Contact pin for a small watertight signal socket. Each socket takes seven, so 700,000 are needed a year.

1. The pin sits in a plastic wall 2.2 mm thick, moulded round it. Heights are from the wall's outer face.
2. Outside, the plug's contact grips a 0.9 mm round pin over at least 4 mm. The tip may stand up to 6 mm out.
3. Inside, a thin lead, 0.7 mm over its insulation, is soldered to it. The pin may reach 5 mm inward from the outer face.
4. Neighbouring pins are 2.4 mm apart, centre to centre.
5. Plugging pushes and pulls with up to 10 N a pin, which must not shift it.
6. It carries 5 V and 0.15 A, at up to 100 °C.

At 700,000 a year, turning away chips for each pin is wasteful. The pin is headed cold from C260 brass wire, which forms contact, collar and cup without cutting, and is then gold plated.

The contact is 0.9 mm and stands 4.6 mm out of the wall. Its tip is tapered over the last 0.18 mm, which leaves 4.4 mm of full diameter for the plug.

A collar of 1.6 x 0.6 mm lies in the middle of the wall and locks the pin both ways. Its smaller ledge, against the 1.2 mm cup, has 0.88 mm², so 10 N presses on the plastic with 11 MPa. Between two collars 0.8 mm of plastic remains.

The solder cup is 3.2 mm long, and 2.4 mm of it stands free inside. Its bore, 0.7 mm wide and 1.8 mm deep, takes the stripped lead end on, with room for solder, so the joint is no wider than the pin.

CAD program (FreeCAD, mm):

```python
"""Signal pin. Its lead is soldered into the cup."""

import FreeCAD as App
import Part
from FreeCAD import Vector

SIGNAL_PIN, SIGNAL_COLLAR, SIGNAL_CUP = (0.9, 6), (1.6, 0.6), (1.2, 3.2, 0.7, 1.8)  # the cup: outside, length, bore, depth


def half_section(points):
    """A closed outline of (radius, z) corners, to be revolved about z."""
    corners = [Vector(r, 0, z) for r, z in points]
    return Part.Face(Part.makePolygon(corners + corners[:1]))


def pin_tip(d, height):
    return [(d / 2, height - d / 5), (0.3 * d, height), (0, height)]


def signal_pin_outline():
    """From the cup's rim to the tip; the collar's underside is z = 0."""
    (collar, thick), (cup, length, _, _) = SIGNAL_COLLAR, SIGNAL_CUP
    return [(cup / 2, -length), (cup / 2, 0), (collar / 2, 0), (collar / 2, thick), (SIGNAL_PIN[0] / 2, thick), *pin_tip(*SIGNAL_PIN)]


def signal_pin_blank():
    section = half_section([(0, -SIGNAL_CUP[1]), *signal_pin_outline()])
    return section.revolve(Vector(0, 0, 0), Vector(0, 0, 1), 360)


_, length, bore, depth = SIGNAL_CUP
pin = signal_pin_blank()
pin = pin.cut(Part.makeCylinder(bore / 2, depth, Vector(0, 0, -length)))

result = pin
Part.show(result)
```
